Where the motor lead enters a pump controller, it needs a bushing that seals against splashes and keeps tugs away from the solder joints.

- Lead: round jacket, 5 mm.
- Port: 9 mm hole in a 2 mm ABS wall. The wall parts across the hole's middle, so the bushing is laid in, then closed over.
- A cable tie 2.5 mm wide, with a head 4 mm wide, must be able to clamp it onto the lead inside the case.
- Inside, the circuit board's edge begins about 14.5 mm behind the wall's outer face.
- The lead is bent and pulled by hand.
- Indoors, near salt water.
- 30,000 a year.

Since the port opens in halves, the bushing can have a full shoulder on each side of the wall and needn't be squeezed through. I compression mould it in EPDM.

The neck is 9.5 mm across in the 9 mm port, so closing the case squeezes it tight. The groove is 2.2 mm wide for the 2 mm wall. Outside stands a 13.5 mm flange, 2.5 mm thick with a rounded edge; inside, an 11.5 mm shoulder. A pull on the lead brings that shoulder against the wall, with 1.25 mm of overlap all round.

The bore is 4.3 mm and grips the 5 mm jacket. An 8 mm sleeve runs on to 9 mm behind the wall's face. It gives the tie nearly 5 mm of soft seat and ends about 5.5 mm before the board.

The part in FreeCAD (millimetres):

```python
"""Grommet."""

import FreeCAD as App
import Part
from FreeCAD import Vector

CABLE_D = 5
CABLE_GRIP = CABLE_D - 0.7
CASE_WALL = 2
PORT_D = 9
PORT_FLANGE = 13.5
BUSH_REACH, SLEEVE_R = 9, 4

bore = CABLE_GRIP
squeeze = 0.25

r, neck, wall = PORT_FLANGE / 2, PORT_D / 2 + squeeze, CASE_WALL + 0.2
profile = [
    (bore / 2, 2.5), (r, 2.5), (r, 0), (neck, 0), (neck, -wall),
    (r - 1, -wall), (r - 1, -wall - 1.8), (SLEEVE_R, -wall - 2),
    (SLEEVE_R, -BUSH_REACH), (bore / 2, -BUSH_REACH),
]
points = [Vector(x, 0, z) for x, z in profile]
face = Part.Face(Part.makePolygon(points + points[:1]))
bush = face.revolve(Vector(0, 0, 0), Vector(0, 0, 1), 360)

rim = [e for e in bush.Edges
       if e.BoundBox.ZMin > 2.4 and e.BoundBox.XMax > r - 0.1]
bush = bush.makeFillet(1, rim)

result = bush
Part.show(result)
```
